A parked measuring wheel rests on its tyre and on this folding stand. Sizes are in mm, y sideways from the centre line.

- It pivots in two lugs, each from y 7.1 to 11.95, with Ø2.8 holes in line, countersunk 80° to Ø7.6 in the outer faces, 53.6 above the ground. The lugs are already on the housing, and the stand must go in without tools or loose pieces.
- 90° V-grooves 1.2 deep in the lugs' outer faces should hold it both open and folded.
- Open, shoulders on the lugs stop it 23.4° from vertical, leaning toward the wheel.
- Folded, it has swung 133° outward. Seen along the axle it must then stay inside the tyre's circle, Ø159, centred 26 above the pivot.
- Someone leaning on the handle puts 51 N on the stand.
- The feet should stand at least 110 apart, on uneven paving.
- Wet ground; 100,000 a year.

A single loop of 2.5 mm spring steel wire is pivot, legs, feet and detent at once. Its ends turn inward through the lugs. They are spread to fit, and the legs then press into the grooves.

Bent only to the shape it has in the lugs, the loop would just touch the grooves, with no force to hold the stand open or folded. So the lower bend at each foot is closed 9° further, from 84° to 93°. That brings each leg about 8.5 mm inward at the pivot, and the loop gives 0.73 mm per newton, so each leg presses with about 12 N. Until the loop is fitted its ends overlap by some 11 mm. Each half is therefore turned 1.5° aside at its foot, opposite ways, and the ends lie side by side, 0.5 mm apart.

The loop widens below the lugs to feet 126 mm apart. Between them the crossbar rises at least 5 mm, so uneven paving meets two feet and not a bar. Folded, the loop is 142 mm across and stays within the tyre's circle.

Each foot carries about 25 N, 51 mm out from the leg and 23 mm in from the pivot. Even if the crossbar gave no help, the wire at the lug would see 25.3 × 55.5 / 1.53 mm³ = 920 MPa. Spring steel stands that; mild steel would bend.

All bends have the same 5 mm radius with straights between, so a wire bender makes the loop in one run. Paint keeps off rust, save at the feet, where paving scrapes it away and the bare wire will rust.

The part in FreeCAD (millimetres):

```python
"""Stand as bent, before it is fitted. Sprung into the lugs, it hangs plumb from its pivot at the origin."""

import math

import FreeCAD as App
import Part
from FreeCAD import Vector

WIRE_D = 2.5
BEND_R = 5
LEG = 12.5
LOOP = [(2.5, 0), (LEG, 0), (LEG, 18.5), (70.5, 43), (67, 57.6), (21, 51.5)]  # one half, as fitted
# Degrees at each foot's lower bend: closed further to press the leg into its groove, and turned so that the free ends pass
PRELOAD, ASIDE = 9, 1.5


def stand_points():
    """The free loop's corners, end to end. All above a foot's lower bend is turned about it."""
    foot = Vector(0, LOOP[4][0], -LOOP[4][1])
    turn = App.Rotation(Vector(1, 0, 0), PRELOAD) * App.Rotation(Vector(0, 1, 0), ASIDE)
    free = App.Placement(Vector(0, 0, 0), turn, foot)
    half = [free.multVec(Vector(0, y, -s)) for y, s in LOOP[:4]]
    half += [Vector(0, y, -s) for y, s in LOOP[4:]]
    return half + [Vector(-p.x, -p.y, p.z) for p in reversed(half)]


def bent_wire(points, radius):
    """A wire through the points, with every inner corner rounded to the radius."""
    edges = []
    start = points[0]
    for before, corner, after in zip(points, points[1:], points[2:]):
        back = (before - corner).normalize()
        ahead = (after - corner).normalize()
        half_angle = back.getAngle(ahead) / 2
        trim = radius / math.tan(half_angle)
        arc_start = corner + back * trim
        arc_mid = corner + (back + ahead).normalize() * (radius / math.sin(half_angle) - radius)
        arc_end = corner + ahead * trim
        edges.append(Part.LineSegment(start, arc_start).toShape())
        edges.append(Part.Arc(arc_start, arc_mid, arc_end).toShape())
        start = arc_end
    edges.append(Part.LineSegment(start, points[-1]).toShape())
    return Part.Wire(edges)


points = stand_points()
profile = Part.Wire([Part.Circle(points[0], points[1] - points[0], WIRE_D / 2).toShape()])
result = bent_wire(points, BEND_R).makePipeShell([profile], True, False)
Part.show(result)
```
